- Keeps the 2 mm balls of a slide's outer row apart while they roll; it travels half as far as the moving member, 140 mm.
- Two lines of balls in one plane: load balls, and guide balls 2.4 mm outboard of them.
- The load line takes 172 N and a moment of 71 N·m. The guide line only steadies the member, so half as many balls will do.
- Room, measured from the load line: the chassis 1.8 mm inboard, a fixed web 3.4 mm outboard.
- Above the balls' centres, a wall at 1.0 mm; below, a ridge at 0.7 mm.
- Stops at the ends, the front one on the fixed member and the rear one on the moving member, stand 247 mm apart when the slide is right out.
- Greased once, dry air.
- 100,000 a year.

I make this a flat strip, 246 mm long, which leaves 0.5 mm at each end between the stops. It only spaces balls, so 0.4 mm galvanised DX51D from a progressive die is enough, and it lies well clear of wall and ridge.

The moment wants many balls on a long row. At a pitch of 6 mm there are 41 over 240 mm, and with rigid members the end ball carries about 45 N. The 20 guide balls sit at 12 mm, with 18 mm across the middle, each midway between two load balls. That leaves 1.7 mm of metal between pockets; side by side it would be 0.3 mm, thinner than the strip.

Pockets are 2.1 mm. A closed guide pocket with a rim would reach 3.85 mm outboard and hit the web at 3.4 mm. So I cut the strip off at 2.95 mm and leave those pockets open. Their mouths are 1.8 mm, still narrower than a ball.

The model, in FreeCAD:

```python
"""Outer retainer. Spaces the load balls and the guide balls of one outer row, about its middle."""

import FreeCAD as App
import Part
from FreeCAD import Vector

CHASSIS_W = 440
POST_OPENING = 450
POST_EDGE = (POST_OPENING - CHASSIS_W) / 2
CLEAR = 0.2
MIDDLE_T = 1
INNER_T = 1
CORNER_BEND = 0.8
MIDDLE_FACE = POST_EDGE - CLEAR
MIDDLE_Y = MIDDLE_FACE - MIDDLE_T
ROW_L, BALL_PITCH, GUIDE_PITCH = 240, 6, 12
BALL_Y = INNER_T + CORNER_BEND
GUIDE_Y = 2 * (MIDDLE_Y - CORNER_BEND) - BALL_Y
POCKETS = [(ROW_L / 2 - x, 0) for x in range(0, ROW_L + 1, BALL_PITCH)]
GUIDE_POCKETS = [(way * ((ROW_L - BALL_PITCH) / 2 - x), GUIDE_Y - BALL_Y) for way in (1, -1) for x in range(0, ROW_L // 2, GUIDE_PITCH)]
RETAINER_L, RETAINER_T, RETAINER_EDGE, STRIP_W, POCKET_D = ROW_L + 6, 0.4, 0.4, 4.4, 2.1

pockets = [
    Part.makeCylinder(POCKET_D / 2, 2 * RETAINER_T, Vector(x, y, -RETAINER_T))
    for x, y in POCKETS + GUIDE_POCKETS
]

strip = Part.makeBox(
    RETAINER_L, STRIP_W, RETAINER_T,
    Vector(-RETAINER_L / 2, -POCKET_D / 2 - RETAINER_EDGE, -RETAINER_T / 2),
).cut(pockets)

result = strip
Part.show(result)
```
